Two of these supports carry the polycarbonate cover of a laboratory plate washer, which turns through 83° and must stay at any angle, although its weight puts 0.06 N m on each support. Measured from the hinge axis and square to the shell's 3 mm wall, that wall lies 6 mm behind, is flat from 6.0 to 19.2 mm below and has a 3.2 mm hole 13 mm below; along the axis an M3 screw passes two cover lugs 14.2 mm apart and, midway between them, a steel sleeve of 6 mm diameter and 7 mm length that is dropped in from above; and the inside of the cover's skin swings from above the axis to behind it at a distance of 5.8 mm. A disc spring draws the lugs together with 186 N, 70% ethanol is wiped over everything daily, and the yearly need is 2,000.

Friction between the lugs and this block must hold the cover. Two faces give 2 x 186 N x 0.2 x 3.2 mm = 0.24 N m, four times what the weight asks. Acetal slides dry on polycarbonate. The block is milled, since 2,000 thick pieces a year don't justify a mould.

It is 14 mm wide, so the lugs close 0.1 mm a side onto it. A 7 mm slot, open at the top, takes the sleeve and leaves two 3.5 mm cheeks. Without the sleeve, the clamp would bend them at the slot's floor with 186 x 7 x 6 / (10.5 x 3.5²) = 61 MPa, close to acetal's strength.

Above the wall the back leans forward and the top is rounded, so above the axis the block reaches only 5.0 mm from it. A square back would reach 7.5 mm and stop the cover's skin.

The flat back lies on the wall. A 2.3 mm hole takes one tapping screw from inside the shell; the hinge's friction pulls on it with 240 / 6.2 = 39 N.

The part in CadQuery (millimetres):

```python
"""Hinge block."""

import cadquery as cq

HINGE_OFF = 6
HINGE_W = 14
HINGE_SLOT = 7
HINGE_SLOT_Z = -7
HINGE_R = 4.5
HINGE_DROP = 20
HINGE_SCREW = 13


def outline(*corners):
    """A face through corners (u, v) or (u, v, radius)."""
    points = [c[:2] for c in corners]
    face = cq.Sketch().polygon(points + points[:1])
    for u, v, *radius in corners:
        if radius:
            corner = cq.selectors.NearestToPointSelector((u, v, 0))
            face = face.vertices(corner).fillet(radius[0]).reset()
    return face


def hinge_side():
    """The hinge block seen along its pin."""
    return outline(
        (-HINGE_R, -HINGE_DROP, 1),
        (HINGE_OFF, -HINGE_DROP, 0.5),
        (HINGE_OFF, -HINGE_R - 1, 8),
        (HINGE_R - 0.5, HINGE_R, HINGE_R - 1),
        (-HINGE_R, HINGE_R, HINGE_R - 0.5),
    )


block = (
    cq.Workplane("YZ")
    .placeSketch(hinge_side().circle(1.55, mode="s"))
    .extrude(HINGE_W / 2, both=True)
)

slot = (
    cq.Workplane("XY")
    .box(HINGE_SLOT, 20, 20, centered=(True, True, False))
    .translate((0, 0, HINGE_SLOT_Z))
)

screw = (
    cq.Workplane("XZ", origin=(0, 0, -HINGE_SCREW))
    .circle(1.15)
    .extrude(2 * HINGE_OFF, both=True)
)

result = block.cut(slot).cut(screw)
```
